Two shafts 90 mm apart must counter-rotate in step, at up to 400 rpm, through a pair of identical gears whose shaft keys point the same way; that makes 240 gears a year, running wet and without an oil bath. Each sits on a 9.98 mm shaft end with a 3 x 18 key, between a shoulder, taken as zero, and a clip 19.1 mm further out. A frame plate with a 24 mm hole reaches to 1.5 mm, a cover wall stands at 24.5 mm, and fixed posts leave a radius of 50 mm free round each axis. The motor drives one of the shafts; if the other jams, the whole stall torque of 19 N m goes through the mesh.

Two equal gears at 90 mm need a 90 mm pitch circle. Module 2 gives 45 teeth, and the odd number matters: with a tooth in line with the key, the opposite side has a gap, so two alike mesh with their keys pointing the same way. The tips reach 47 mm, inside the 50 mm allowed.

The tooth load is 19 / 0.045 = 422 N. On a face 8 mm wide, with a form factor of 0.4, that is 66 MPa, so wear rather than strength chooses the material. Stainless 420 is hobbed, hardened, and ground in the bore.

The hub is 19 mm long to fill the space up to the clip, and 20 mm across, so it runs free in the plate's hole. Between hub and rim a 3 mm web with six 18 mm holes saves weight. Each tooth is 0.15 mm thinner than nominal for backlash.

CAD program (build123d, mm):

```python
"""Timing gear. An odd number of teeth lets two alike mesh with their keys in line.

Origin on the toothed outer face, beside the clip; z runs inward, and the hub's end at z = 19 meets the shaft's shoulder.
"""

import math
from build123d import *

MODULE, GEAR_TEETH, BACKLASH, ROOT_R = 2, 45, 0.15, 0.5
GEAR_W, GEAR_WEB, GEAR_RIM_D, GEAR_HUB_D, GEAR_HUB_L = 8, 3, 75, 20, 19
GEAR_HOLE_D, GEAR_HOLE_R, GEAR_HOLES, WEB_R = 18, 24, 6, 1
GEAR_TIP_D = MODULE * (GEAR_TEETH + 2)
STUB_D = 10
STUB_KEY = (3, 18)
KEY_RISE = {3: 1.4, 5: 2.3}


def path(*corners, close=False):
    """A wire through corners (x, y, z); a fourth size rounds the corner."""
    points, ends = [Vector(c[:3]) for c in corners], []
    for k, (here, corner) in enumerate(zip(points, corners)):
        if len(corner) < 4:
            ends.append([here])
            continue
        back, on = (points[k - 1] - here).normalized(), (points[(k + 1) % len(points)] - here).normalized()
        half, radius = math.radians(back.get_angle(on)) / 2, corner[3]
        ends.append([here + back * radius / math.tan(half), here + (back + on).normalized() * radius * (1 / math.sin(half) - 1), here + on * radius / math.tan(half)])
    edges = []
    for k, end in enumerate(ends):
        if len(end) == 3:
            edges.append(Edge.make_three_point_arc(*end))
        if (close or k + 1 < len(ends)) and (ends[(k + 1) % len(ends)][0] - end[-1]).length > 1e-6:
            edges.append(Edge.make_line(end[-1], ends[(k + 1) % len(ends)][0]))
    return Wire(edges)


def outline(*corners, on=Plane.XY):
    """A face through corners (u, v) of a plane; a third size rounds the corner."""
    return on * Face(path(*[(u, v, 0, *radius) for u, v, *radius in corners], close=True))


def window(u0, u1, v0, v1, radius=0, on=Plane.XY):
    return outline(*[(*corner, radius) if radius else corner for corner in ((u0, v0), (u1, v0), (u1, v1), (u0, v1))], on=on)


def half_section(*corners):
    """Half of a turned piece, through corners (diameter, z); a third size chamfers the corner."""
    points, cut = [Vector(d / 2, z) for d, z, *_ in corners], []
    for k, (here, corner) in enumerate(zip(points, corners)):
        beside = (points[k - 1], points[(k + 1) % len(points)])
        cut += [here + (p - here).normalized() * corner[2] for p in beside] if len(corner) == 3 else [here]
    return outline(*[(p.X, p.Y) for p in cut], on=Plane.XZ)


def keyway(d, key, start, length):
    """Cuts a hub's keyway toward +x."""
    extrude(window(0, d / 2 + KEY_RISE[key], -key / 2, key / 2, on=Plane.XY.offset(start)), length, dir=(0, 0, 1), mode=Mode.SUBTRACT)


def gear_outline():
    """Involute teeth of 20 degrees, the first toward +x."""
    pitch_r, pressure = MODULE * GEAR_TEETH / 2, math.radians(20)
    root, tip = pitch_r - 1.25 * MODULE, pitch_r + MODULE

    def flank(r, side, turn):
        angle = math.acos(pitch_r * math.cos(pressure) / r)
        half = (math.pi * MODULE / 2 - BACKLASH) / (2 * pitch_r) + math.tan(pressure) - pressure - math.tan(angle) + angle
        return Vector(r, 0).rotate(Axis.Z, turn + side * math.degrees(half))

    edges, step = [], 360 / GEAR_TEETH
    for turn in (k * step for k in range(GEAR_TEETH)):
        edges += [Edge.make_three_point_arc(*[flank(r, -1, turn) for r in (root, pitch_r, tip)]),
                  Edge.make_three_point_arc(flank(tip, -1, turn), Vector(tip, 0).rotate(Axis.Z, turn), flank(tip, 1, turn)),
                  Edge.make_three_point_arc(*[flank(r, 1, turn) for r in (tip, pitch_r, root)]),
                  Edge.make_three_point_arc(flank(root, 1, turn), Vector(root, 0).rotate(Axis.Z, turn + step / 2), flank(root, -1, turn + step))]
    teeth = Face(Wire(edges))
    return teeth.fillet_2d(ROOT_R, [corner for corner in teeth.vertices() if Vector(corner).length < root + 0.01])


def gear_blank():
    with BuildPart() as part:
        revolve(half_section((STUB_D, 0, 0.3), (GEAR_TIP_D, 0), (GEAR_TIP_D, GEAR_W), (GEAR_RIM_D, GEAR_W), (GEAR_RIM_D, GEAR_WEB), (GEAR_HUB_D, GEAR_WEB), (GEAR_HUB_D, GEAR_HUB_L, 0.5), (STUB_D, GEAR_HUB_L, 0.3)))
        fillet(part.edges().filter_by(GeomType.CIRCLE).filter_by_position(Axis.Z, GEAR_WEB - 0.1, GEAR_WEB + 0.1), WEB_R)
    return part.part


with BuildPart() as part:
    add(gear_blank())
    extrude(Face(Wire.make_circle(GEAR_TIP_D), [gear_outline().outer_wire()]), GEAR_W, dir=(0, 0, 1), mode=Mode.SUBTRACT)
    with PolarLocations(GEAR_HOLE_R, GEAR_HOLES):
        Hole(GEAR_HOLE_D / 2)
    keyway(STUB_D, STUB_KEY[0], 0, GEAR_HUB_L)

result = part.part
```
